An orbital sander's pad is screwed to this spindle and spins freely with it, while both circle at 12,000 rpm on a 1.25 mm radius. Heights count up from the pad's back, which has an M6 stud 7 mm long. Two ball bearings, 10 x 26 x 8 mm, fill 9 to 25 mm; their inner rings are 15.1 mm across. A retaining ring for a 26 mm bore holds them from below, from 7.8 to 9 mm; it goes in from the pad's end, squeezed shut, and must pass over the spindle. A lip seal for a 16 mm shaft lies from 3 to 7 mm, and the part around it ends at 3 mm. A catch at the pad's edge bends the spindle with 1.65 N·m, and the pad's own orbit adds 1.1. Fine dust surrounds it, and pads are changed by hand tools. The yearly number is 500.

The spindle is turned from 42CrMo4. Its 16 mm track is hardened for the seal's lip, and ground together with the 10 mm bearing seat so that both run true.

Between them is a 13 mm collar, 1 mm high. It bears on the lower inner ring only; the 16 mm track would touch the bearing's own seal. The seat is 15.8 mm long, 0.2 less than the two bearings, so a screw and washer at the top clamp the rings and not the spindle's end.

Both ends are tapped M6, 10 mm deep, on one through hole. The weakest place is the foot of the seat, 10 mm outside and 6 inside: 2,750 / 85 = 32 MPa. Below the seal, two flats 14 mm apart and 2.5 high fit the 3 mm gap over the pad, so a thin spanner can hold the spindle.

CAD program (CadQuery, mm):

```python
"""Pad spindle. The pad's back, from which the brief counts heights, is at z = -129; up is +z."""

import cadquery as cq

LEAD, EDGE = 0.5, 0.3  # lead-in chamfer, broken edge
PITCH = {3: 0.5, 4: 0.7, 5: 0.8, 6: 1, 8: 1.25}
PAD_BEARING, SPINDLE_SEAL = (10, 26, 8), (16, 26, 4)
POCKET_END = -120
POCKET_TOP = POCKET_END + 2 * PAD_BEARING[2]
COLLAR, COLLAR_END, SPINDLE_FLATS, SPINDLE_THREAD = 13, -121, (14, 2.5), 10  # flats: across, height
PAD_TOP = -129

# The closed retaining ring passes over the track.
shank, track, top, core = PAD_BEARING[0], SPINDLE_SEAL[0], POCKET_TOP - 0.2, 6 - PITCH[6]

part = (
    cq.Workplane("XY", origin=(0, 0, PAD_TOP))
    .circle(track / 2)
    .extrude(COLLAR_END - PAD_TOP)
    .faces("<Z").edges().chamfer(LEAD)
    .faces(">Z").edges().chamfer(EDGE)
    .faces(">Z").workplane()
    .circle(COLLAR / 2)
    .extrude(POCKET_END - COLLAR_END)
    .faces(">Z").workplane()
    .circle(shank / 2)
    .extrude(top - POCKET_END)
    .faces(">Z").edges().chamfer(EDGE)
    .faces(">Z").workplane().hole(core)
    .faces(">Z").workplane().hole(6, SPINDLE_THREAD)
    .faces("<Z").workplane().hole(6, SPINDLE_THREAD)
)

flats = (
    cq.Workplane("XY", origin=(0, 0, PAD_TOP))
    .rarray(SPINDLE_FLATS[0] + 4, 1, 2, 1)
    .rect(4, SPINDLE_SEAL[0])
    .extrude(SPINDLE_FLATS[1])
)

result = part.cut(flats)
```
